Two parallel rods guide the tool plate of an air cylinder and keep it from turning. Each is fixed in the plate and slides in two bushes. Stations are in mm behind the plate's tool face, retracted.

- Plate: 14 hole from 0 to 12; the rod must sit square against the plate's back.
- Bronze bushes: 16 bore, at 26 to 42 and 79 to 95. A rubber wiper runs ahead of the front one.
- Stroke: 25 forward. The rear bush must stay filled along its whole length.
- Load: 54 N across the rod at the tool face, at full stroke.
- Between -20 and 80 °C the distance between the bushes shifts by up to 0.05 against the plate.
- Speed to 0.8 m/s, no greasing in service.
- 3,000 a year, two on each cylinder.

At full stroke the rear bush ends 95 + 25 = 120 mm from the tool face. One more millimetre for the entry chamfer makes the rod 121 mm long.

Wear matters more than strength. At the front bush's edge the moment is 54 x 51 = 2.8 N m, only 7 MPa in the shaft. The surface has to run on bronze and under a wiper without rusting, so I use stainless 420, turned with grinding stock, hardened to 50 HRC, ground and passivated.

The shaft is 15.93 mm. Its 0.07 mm of play takes up the 0.05 mm shift, so the rods don't bind when hot.

The front end is 13.9 mm over 12 mm, which leaves 0.1 mm in the plate's hole for retaining adhesive. The step behind it is the shoulder that sets the rod square and fixes its depth.

The part in CadQuery (millimetres):

```python
"""Guide rod."""

import cadquery as cq

SHORT_LEAD = 0.3
BOND = 0.1
YOKE_T = 12
GUIDE_D, GUIDE_END_D = 16, 14
GUIDE_PLAY = 0.07  # off the rod; from -20 to 80 C the aluminium body grows more between the guides than the steel yoke does
GUIDE_L, GUIDE_TAIL_EDGE = 121, 1  # the rods fill the rear bushes at full stroke

end, shaft = GUIDE_END_D - BOND, GUIDE_D - GUIDE_PLAY
result = (
    cq.Workplane("XY")
    .circle(end / 2)
    .extrude(YOKE_T)
    .faces("<Z")
    .chamfer(SHORT_LEAD)
    .union(
        cq.Workplane("XY", origin=(0, 0, YOKE_T))
        .circle(shaft / 2)
        .extrude(GUIDE_L - YOKE_T)
        .faces(">Z")
        .chamfer(GUIDE_TAIL_EDGE)
    )
)
```
